- Keeps a gripper's fingertip parallel as the finger opens. A second, driven link runs beside it.
- It joins two 3 mm steel pins, parallel and 74 mm apart. One is fixed in the palm, the other in the fingertip.
- At both pins it turns between cheeks 14.4 mm apart.
- It swings through about 37° and must turn freely with little play, since play shows at the fingertip.
- At the motor's peak, with an object held at the very tip, it is pulled with up to 250 N. It also steadies the fingertip against sideways loads from a 1.5 kg object.
- Seen along the pins, neighbouring parts leave 5 mm on every side of the line between them.
- Seen and touched; indoors, with kitchen splashes. 120 a year.

A pull of 250 N is small. Beside a pin hole the section is (7 - 3.03) × 14 = 56 mm², so the stress is about 4.5 MPa. Stiffness and play decide the shape instead.

The link is a plain bar, 7 mm wide with round ends, which stays 1.5 mm inside the free space. It is 14 mm thick and so fills the cheeks to 0.2 mm a side. That long bearing on each pin keeps the fingertip from leaning sideways.

The pins are fixed in their neighbours, so the link turns on them. Its holes are reamed to 3.03 mm. Pressure on a pin is only 250 / (3 × 14) = 6 MPa, so the aluminium runs on the steel without bushes.

I mill it from 6061 on a carrier and ream both holes there, so that their distance holds from link to link. A polished finish suits a part that people touch.

The part in FreeCAD (millimetres):

```python
"""Inner link."""

import FreeCAD as App
import Part
from FreeCAD import Vector

LINK_L = 74
LINK_W = 7
LINK_T = 14
PIN_D = 3
PIN_PLAY = 0.03


def slot(length, width, height, z):
    r = width / 2
    outline = Part.Wire([
        Part.LineSegment(Vector(0, -r, z), Vector(length, -r, z)).toShape(),
        Part.Arc(Vector(length, -r, z), Vector(length + r, 0, z), Vector(length, r, z)).toShape(),
        Part.LineSegment(Vector(length, r, z), Vector(0, r, z)).toShape(),
        Part.Arc(Vector(0, r, z), Vector(-r, 0, z), Vector(0, -r, z)).toShape(),
    ])
    return Part.Face(outline).extrude(Vector(0, 0, height))


def pivots(points, d):
    return [Part.makeCylinder(d / 2, LINK_T, Vector(x, y, -LINK_T / 2)) for x, y in points]


LINK_HOLES = pivots([(0, 0), (LINK_L, 0)], PIN_D + PIN_PLAY)

result = slot(LINK_L, LINK_W, LINK_T, -LINK_T / 2).cut(LINK_HOLES)
Part.show(result)
```
